The gantry of our laser cutter rides on two rails at up to 500 mm/s. At each end one plate joins rail block, gantry beam and drive belt. The same plate must fit both ends, turned half round. 600 a year.

Datum: the centre of the block's top face; y runs along the rail and -x is outward.
- Block: 34 wide, 61 long, M4 threads at 26 x 26, 6 deep.
- Beam: 60 wide, lying across the plate from x = -68 inward. It has M5 threads at (-27, ±18) and (-52, ±12), reached from below. Its underside may be 10 to 15 above the block.
- Belt: centred on x = -86, its back at z = 7.2. Its clamp, 70 x 31, has M4 threads at x = -86 ±11.5, y = ±12.5, also reached from below.
- Drag chain: M4 at (-66, -35) and (-50, -35), under the plate.
- End buffers: 20 diameter, centred on x = 0, z = 4. They squeeze 5.6 and must not strike the block.

Peak belt pull is 255 N. Keep within x = -110.

This plate moves with the gantry, so it is aluminium, 6061-T6, milled in two set-ups and anodised.

It is 12 mm thick. The beam lies directly over the rail block, so the block's M4 screws must be sunk: counterbores 4.5 mm deep leave 7.5 mm under the heads, and M4x12 screws reach 4.5 mm into the block's thread.

The outer end is cut down to 7.2 mm, so that the belt's back lies flat on it. This step starts at x = -70, 2 mm beyond the beam's end. Clear holes of 4.5 mm take the clamp's screws from below.

The plate is 80 mm long against the block's 61. A buffer therefore meets the plate's edge 9.5 mm before it could reach the block, more than its 5.6 mm of squeeze.

Outward, the plate narrows to 70 mm, the clamp's length, and ends at x = -102.5. Both plates have the drag chain's holes, so there is only one version.

CAD program (CadQuery, mm):

```python
"""Y carriage plate."""

import cadquery as cq

WIDTH = 1960
SEAM_Z = 800
MID = WIDTH / 2
RAIL_X = 148
BLOCK_H = 28
BLOCK_HOLES = 26
RAIL_BED_T = 8
CARRIAGE_L = 80
CARRIAGE_T = 12
CARRIAGE_Z = SEAM_Z + RAIL_BED_T + BLOCK_H
BEAM_L = 1800
BEAM_SCREWS = [(-27, -18), (-27, 18), (-52, -12), (-52, 12)]
AXLE_H = 15.6
Y_BELT_X = 62
STAND_Z = 840
CLAMP_STEP = STAND_Z + 2 * AXLE_H - BLOCK_H - CARRIAGE_Z
CLAMP_L = 70
CLAMP_W = 31
CLAMP_HOLES = (25, 23)
CARRIAGE_STEP_X = MID - BEAM_L / 2 - RAIL_X - 2
CARRIER_HOLES = [(10, -8), (10, 8)]
Y_CARRIER_OUT = 58
Y_CARRIER_END = 25


def make_y_carriage_plate():
    belt, step = Y_BELT_X - RAIL_X, CARRIAGE_STEP_X
    tip = belt - CLAMP_W / 2 - 1
    edge = [(18, CARRIAGE_L / 2), (step - 3, CARRIAGE_L / 2), (tip, CLAMP_L / 2)]
    plate = (
        cq.Workplane("XY")
        .polyline(edge + [(x, -y) for x, y in edge[::-1]])
        .close()
        .extrude(CARRIAGE_T)
        .edges("|Z")
        .edges("<X or >X")
        .fillet(3)
    )

    # the belt lies on this step
    belt_step = (
        cq.Workplane("XY")
        .box(step - tip, CARRIAGE_L, CARRIAGE_T - CLAMP_STEP, centered=(False, True, False))
        .translate((tip, 0, CLAMP_STEP))
    )

    return (
        plate.cut(belt_step)
        .faces(">Z")
        .workplane(origin=(0, 0, 0))
        .rarray(BLOCK_HOLES, BLOCK_HOLES, 2, 2)
        .cboreHole(4.5, 8, 4.5)
        .pushPoints(BEAM_SCREWS)
        .hole(5.5)
        .pushPoints([(v - Y_CARRIER_OUT, -u - Y_CARRIER_END) for u, v in CARRIER_HOLES])  # drag chain
        .hole(4.5)
        .center(belt, 0)
        .rarray(CLAMP_HOLES[1], CLAMP_HOLES[0], 2, 2)
        .hole(4.5)
    )


result = make_y_carriage_plate()
```
